The rotor of a drone motor turns on this shaft at up to 25,000 rpm. Heights count from the lower face of the lower bearing.

- Two bearings, 4 mm bore, at 0 to 4 and 8.5 to 12.5 mm. The shaft must slide in both, so that the rotor comes off by hand.
- A 4 x 1 mm O-ring on the upper bearing must be squeezed to 0.8 mm, to preload both.
- An M2 screw and washer under the lower bearing hold the shaft in against 18 N of thrust.
- The rotor bell has a 5.2 mm H7 bore from 14.6 to 19 mm, and must stay fixed on the shaft.
- The propeller, 5 mm bore and 7 mm high, sits on the bell at 19 mm under an M5 nut 5.8 mm high. The nut clamps it to the bell, which drives it.
- Blades strike the ground in crashes.
- Light weight matters. 800 a year.

Every surface is round and coaxial, so the shaft is turned from bar, in titanium grade 2 for its low weight.

The journal is 3.99 mm, h6, which slides in the 4 mm bearings. Above it a 7.6 mm collar does two jobs: its underside, at 13.3 mm, leaves the O-ring exactly 0.8 mm, and its top is the stop for the bell. The bell seat is 5.23 mm, a 0.03 mm press in the 5.2 mm bore.

The nut clamps the propeller on the bell, so drive torque bypasses the shaft. The M5 thread starts 2.5 mm below the nut, and the shaft ends 0.2 mm above it. A 2.5 mm hole, 8 mm deep, lightens the top. The foot is tapped M2, 6 mm deep.

Crashes set the limit. With 275 MPa yield, the 4 mm journal bends at about 275 x 6.2 / 12 = 140 N sideways on the hub, so this is a spare part.

The part in CadQuery (millimetres):

```python
"""Motor shaft. z = 0 is the underside of the motor's base, so heights here are 0.5 mm more than those from the lower bearing's face."""

import cadquery as cq

COLUMN_TOP = 13
BEARING_BORE = 4
LOWER_BEARING_Z = 0.5
LEAD_IN = 0.3
BELL_CEILING = 15.1
SEAT_Z = 19.5
COLLAR_D, SHAFT_SEAT_D, SHAFT_PRESS = 7.6, 5.2, 0.03
JOURNAL_D = BEARING_BORE - 0.01  # slides in both inner rings, so that the O-ring can preload them and the bell comes off by hand
O_RING_ROOM = 0.8
SHAFT_FOOT, COLLAR_Z = LOWER_BEARING_Z, COLUMN_TOP + O_RING_ROOM
PROP_THREAD = 5
SHAFT_TOP = 32.5
SHAFT_HOLLOW = (2.5, 8)
RETAINER_TAP = (2, 6)


def turned(profile):
    """The section of a round piece, as (radius, z) corners."""
    return cq.Workplane("XZ").polyline(profile).close()


def shaft_profile():
    journal, seat, thread = JOURNAL_D / 2, (SHAFT_SEAT_D + SHAFT_PRESS) / 2, PROP_THREAD / 2
    return [(journal - LEAD_IN, SHAFT_FOOT), (journal, SHAFT_FOOT + LEAD_IN), (journal, COLLAR_Z), (COLLAR_D / 2, COLLAR_Z),
            (COLLAR_D / 2, BELL_CEILING), (seat, BELL_CEILING), (seat, SEAT_Z - 0.7), (thread, SEAT_Z - 0.2), (thread, SHAFT_TOP - 0.5), (thread - 0.5, SHAFT_TOP)]


shaft = (
    turned([(0, SHAFT_FOOT), *shaft_profile(), (0, SHAFT_TOP)])
    .revolve(360, (0, 0, 0), (0, 1, 0))
    .faces(">Z").workplane(origin=(0, 0, SHAFT_TOP))
    .hole(SHAFT_HOLLOW[0], SHAFT_HOLLOW[1])
    .faces("<Z").workplane(origin=(0, 0, SHAFT_FOOT))
    .hole(RETAINER_TAP[0], RETAINER_TAP[1])
    .faces("<Z").workplane(origin=(0, 0, SHAFT_FOOT))
    .hole(1.6, RETAINER_TAP[1] + 1)
)

result = shaft
```
